Inside a small servo motor, loose leads of 0.8 to 0.9 mm must be kept off a turning shaft and brake hub, and two insulated splices, each 2.1 mm thick and 10 mm long, need a fixed place beside them; 30,000 guards are needed a year, for up to 140 °C and 5,000 rpm. Measured from the stator's flat rear face, the stator has a 21.2 mm bore in which a 19 mm rotor ring ends 3.5 mm below the face, the 9.5 mm shaft leads to a hub that starts at 6 mm and sweeps a 14.7 mm circle, and a fixed brake plate with a 15.5 mm hole starts at 9.9 mm. At one angle the surrounding housing has a pocket about 4 mm wide with a round end 20.8 mm from the axis, which may be used to set the guard's angle. A like pocket lies opposite, but in front of it three of the 0.9 mm leads rise from the stator's face, 12 mm from the axis.

The guard has to fit between a hub sweeping 14.7 mm and the leads outside it, so it is a thin tube. Its bore narrows to 15.8 mm at the top, which leaves 0.5 mm round the hub. It stands 9.5 mm high and stops 0.4 mm short of the brake plate, too small a gap for a lead to slip through.

A spigot of 21.05 mm, 1.5 mm deep, centres it in the stator and stays 2 mm off the rotor ring. A 22.6 mm foot rests on the stator's face. One arm, 3.4 mm wide, runs out to 20.3 mm from the axis and ends in the housing's free pocket, which fixes the angle; turned half round, it would land on the leads. A 3 mm tab on the arm leaves about 4.5 mm beside the tube, enough for the two splices side by side. They are bedded there in silicone for 180 °C, since tube and tab hold them only sideways.

It is injection-moulded in PBT-GF30, which insulates and stays stiff at 140 °C. The walls are 0.8 mm, and tube and bore taper so that the part leaves a plain two-part mould.

CAD program (CadQuery, mm):

```python
"""Lead guard. A tube that keeps the leads and their slack off shaft and hub; z = 0 lies on the stator, and its arm carries the brake's splices."""

import math
import cadquery as cq

LEAD_IN = 0.3
PEG_PLAY = 0.15  # of the spigot in the stator's bore, on the diameter
STACK_Z, STACK = 13.2, 30
STACK_END = STACK_Z + STACK
CAP_H = 3.2
PIN_L = 4.1
PIN_SUNK = 2
PIN_Z = STACK_END + CAP_H - PIN_SUNK
RESIN_BORE = 21.2
RESIN_COVER = 0.7
RESIN_END = PIN_Z + PIN_L + RESIN_COVER
CUP_Z = 67
BRAKE_GAP = 0.1
ARMATURE_T = 2.4
DISC_T = 4
PLATE_T = 1.4
ARMATURE_Z = CUP_Z - BRAKE_GAP - ARMATURE_T
DISC_Z = ARMATURE_Z - DISC_T
PLATE_Z = DISC_Z - PLATE_T
GUARD_BORE, GUARD_WALL, GUARD_FOOT_D, GUARD_SPIGOT, GUARD_END = 15.8, 0.8, 22.6, 1.5, PLATE_Z - 0.4
GUARD_ARM = (20.3, 3.4)
GUARD_SEAT_H = 3
SPLICE_SLEEVE_D = 2.1
SPLICE_PLAY = 0.1
SPLICE_RADII = [GUARD_BORE / 2 + GUARD_WALL + 0.3 + SPLICE_SLEEVE_D / 2 + k * (SPLICE_SLEEVE_D + SPLICE_PLAY) for k in range(2)]
DRAFT = 0.7  # degrees; tube and bore lean by about twice this


def lathe_section(points):
    """Half a section through the axis, from (radius, z) corners."""
    return cq.Workplane("XZ").polyline(points).close()


long, spigot, seat = GUARD_END - RESIN_END, RESIN_BORE / 2 - PEG_PLAY / 2, SPLICE_RADII[-1] + SPLICE_SLEEVE_D / 2 + SPLICE_PLAY
bore, lean = GUARD_BORE / 2, long * math.tan(math.radians(DRAFT))

guard = lathe_section([
    (bore + 2 * lean, 0), (spigot - GUARD_WALL, 0), (spigot - GUARD_WALL, -GUARD_SPIGOT), (spigot - LEAD_IN, -GUARD_SPIGOT), (spigot, LEAD_IN - GUARD_SPIGOT), (spigot, 0),
    (GUARD_FOOT_D / 2, 0), (GUARD_FOOT_D / 2, GUARD_WALL), (bore + GUARD_WALL + 2 * lean, GUARD_WALL), (bore + GUARD_WALL, long), (bore, long),
]).revolve(360, (0, 0, 0), (0, 1, 0))

arm = (
    cq.Workplane("XY")
    .center((GUARD_ARM[0] + spigot - GUARD_WALL) / 2, 0)
    .slot2D(GUARD_ARM[0] - spigot + GUARD_WALL, GUARD_ARM[1])
    .extrude(GUARD_WALL)
)
splice_seat = cq.Workplane("XY", origin=(seat, 0, GUARD_WALL)).box(
    GUARD_WALL, GUARD_ARM[1], GUARD_SEAT_H, centered=(False, True, False)
)

result = guard.union(arm).union(splice_seat)
```
